A barber chair's recline release has a 12 mm steel shaft that passes through two fixed plates, with a finger pinned to it between them. Something must keep the finger in line with the valve it pushes.

- Datum: the middle of the finger, which is 8 mm thick and has a hub 20 mm across.
- The plates' faces lie 11.5 mm to either side.
- The shaft turns by 4° and must stay free, with 1 to 1.5 mm of end play in all.
- The finger's cross pin is driven in with the shaft already in place, and needs clear space round the hub while that is done. The spacing parts must therefore go on afterwards, without drawing the shaft.
- Only light side forces from the hand. Two in each chair, 800 a year.

Since the shaft is already in place, a closed ring cannot be threaded on. This is an open one that snaps over the shaft from the side.

The bore is 12 mm, like the shaft, and the mouth is 11 mm, so the lips hold by 0.5 mm on each side. Acetal springs open that far, slides on steel without grease and does not mind damp. I estimate about 10 N to pull it off, to be tested; in use it is pushed only along the shaft.

The length follows from the gap: 23 mm between the plates, less 8 mm for the finger and 1.2 mm of play, shared by two, is 6.9 mm. An outside diameter of 16 mm gives a 2 mm wall and stays within the finger's hub.

For 800 pieces I drill and part them off from rod and mill the mouth, which needs no mould.

CAD program (CadQuery, mm):

```python
"""Release spacer. Origin on the shaft's axis, at the end against the finger, 4 mm from the finger's middle; z runs along the shaft toward the plate, and the mouth opens toward +x."""

import cadquery as cq

CARRIER_T = 5
SOCKET_D = 48
RIB_Y = SOCKET_D / 2 + CARRIER_T
CHEEK_T = 6
CHEEK_Y = RIB_Y + 1.5
CRANK_T = 8
STRUT_Y = CHEEK_Y + CHEEK_T + CRANK_T / 2
KNUCKLE = 22
FINGER_T = 8
RELEASE_D = 12
LUG_Y = STRUT_Y + KNUCKLE / 2 + 0.5
SPACER_D, SPACER_BORE, SPACER_MOUTH, RELEASE_PLAY = 16, RELEASE_D, RELEASE_D - 1, 1.2  # the spacers clip over the shaft once the finger is pinned
SPACER_L = (LUG_Y - RIB_Y - FINGER_T - RELEASE_PLAY) / 2


def tube(d, bore, length):
    return cq.Workplane("XY").circle(d / 2).circle(bore / 2).extrude(length)


spacer = tube(SPACER_D, SPACER_BORE, SPACER_L).cut(
    cq.Workplane("XY").box(SPACER_D, SPACER_MOUTH, SPACER_L, centered=(False, True, False))
)

result = spacer
```
